- Holds a rubber grommet that grips eleven cables where they enter a robot's base. The cables tug at it each time the robot swings; allow 100 N square to the plate.
- Datum: centre of the window in the base, x across, y up. The window is 144 x 104 mm.
- M5 threads in the base at (±78, −23), 10 mm deep.
- Grommet: needs an opening 68 x 42 mm with 6 mm corners, centred at (0, −23).
- Surrounding box leaves x ±84 and y down to −51. An earth terminal keeps everything above y +25 occupied.
- Inside a closed, dry box. 400 a year.

The grommet's opening takes most of the plate's height, so what is left beside it decides the thickness. The plate is 166 x 54 mm, which leaves two strips of 6 mm above and below the opening. Between screws 156 mm apart, 100 N in the middle gives 3.9 N m. In 4.76 mm steel the strips see 86 MPa. In 3.04 mm sheet they would see 211 MPa, close to the yield of S235.

It is a flat laser-cut blank with 4 mm outer corners and two 5.5 mm holes, and needs no bend. The width reaches past the base's window to the threads on either side and keeps 1 mm from the box. The plate covers only the lower half of the window, so the earth terminal above stays free. Zinc plating is enough in a dry box. The edges are tumbled, since rubber and cables are pushed through by hand.

The model, in CadQuery:

```python
"""Trunk plate."""

import cadquery as cq

CLEAR = {3: 3.4, 4: 4.5, 5: 5.5, 6: 6.6, 8: 9, 12: 13.5, 16: 18}
LID_T = 4.76

TAIL_LAND, TRUNK_PLATE_W, TRUNK_PLATE_H, TRUNK_PLATE_Y = 78, 166, 54, -23  # the plate across the base's window holds the harness in a slit grommet
TRUNK_PLATE_SPOTS = [(-TAIL_LAND, TRUNK_PLATE_Y), (TAIL_LAND, TRUNK_PLATE_Y)]
ENTRY_W = 68
ENTRY_H = 42


def oblong(width, height, r):
    """A plate with rounded corners, centred on the trunk plate's place."""
    return (
        cq.Workplane("XY", origin=(0, TRUNK_PLATE_Y, 0))
        .rect(width, height)
        .extrude(LID_T)
        .edges("|Z")
        .fillet(r)
    )


result = (
    oblong(TRUNK_PLATE_W, TRUNK_PLATE_H, 4)
    .cut(oblong(ENTRY_W, ENTRY_H, 6))
    .faces(">Z")
    .workplane(origin=(0, 0, 0))
    .pushPoints(TRUNK_PLATE_SPOTS)
    .hole(CLEAR[5])
)
```
